Behind a robot's base, a flat steel plate with the cable connector closes a milled opening, and the joint between them must keep out dust and objects of 1 mm, with some oil mist in the air. Taking the middle of the base and its underside as datum, the plate reaches from -67.5 to 67.5 mm across and from 6.5 to 184.5 mm in height with 12 mm corners, the opening from -57 to 57 and from 14 to 174 with 7 mm corners, and six M4 screws at ±62 mm across and at heights of 16, 88 and 160 mm pull the plate down. On its inside the plate carries a circuit board 112 mm wide and a cell holder that reaches up to 173.5 mm, and both go in through the opening. The yearly need is 400.

Two flat faces held by screws up to 124 mm apart never touch all round, so something soft has to fill the difference. I use 1 mm NBR sheet, which stands oil mist. Pressed to 0.85 mm it still follows both faces.

The outer edge follows the plate, so only a black line shows, which bulges out by about 1 mm at the sides once the rubber is pressed. The gasket's own opening is 113 mm wide and 160 high, and lets the board through with 0.5 mm to spare on each side, and the cell holder with 0.5 mm above it. Once pressed, the rubber fills that last gap and leans on the holder, which does no harm. That leaves a rim 11 mm wide at the sides, with the 4.5 mm screw holes in its middle and 3.25 mm of rubber on either side of them; at the lowest screws the outer corner leaves 2.8 mm. The innermost 0.5 mm of the rim stands over the milled opening and isn't pressed, so 2.75 mm seals on the inside of the upper four holes; at the lowest two the milled opening's rounded corner leaves 3.75 mm. Rounding the opening's corners by 12 mm keeps more rubber near the lowest screws. Of what this adds, only the part outside the milled opening's 7 mm corners is pressed. The rest hangs over the milled opening: it strengthens the sheet, but doesn't seal.

A laser cuts outline, opening and holes in one go. At 400 a year this needs no cutting die.

CAD program (FreeCAD, mm):

```python
"""Gasket, drawn lying flat: x runs across the base from its middle, y is the height over its underside. z = 0 lies on the plate, and z points into the base."""

import FreeCAD as App
import Part
from FreeCAD import Vector

CLEARANCE = {3: 3.4, 4: 4.5, 5: 5.5, 6: 6.6, 8: 9}


def grid(us, vs):
    return [(u, v) for u in us for v in vs]


def both(value, centre=0):
    return centre - value, centre + value


def oblong(u0, u1, v0, v1, radius, thickness):
    box = Part.makeBox(u1 - u0, v1 - v0, thickness, Vector(u0, v0, 0))
    corners = [e for e in box.Edges if e.BoundBox.ZLength > thickness / 2]
    return box.makeFillet(radius, corners)


def screw_holes(size, places, thickness):
    return [Part.makeCylinder(CLEARANCE[size] / 2, thickness, Vector(u, v, 0)) for u, v in places]


BOX_HALF, BOX_BOTTOM, BOX_TOP, BOX_R = 68, 6, 185, 12
GASKET_T = 1
PLATE_OUTLINE = oblong(-BOX_HALF + 0.5, BOX_HALF - 0.5, BOX_BOTTOM + 0.5, BOX_TOP - 0.5, BOX_R, GASKET_T)
PLATE_SCREWS = grid(both(62), (16, 88, 160))
GASKET = PLATE_OUTLINE.cut([oblong(-56.5, 56.5, 14, 174, 12, GASKET_T), *screw_holes(4, PLATE_SCREWS, GASKET_T)])

result = GASKET
Part.show(result)
```
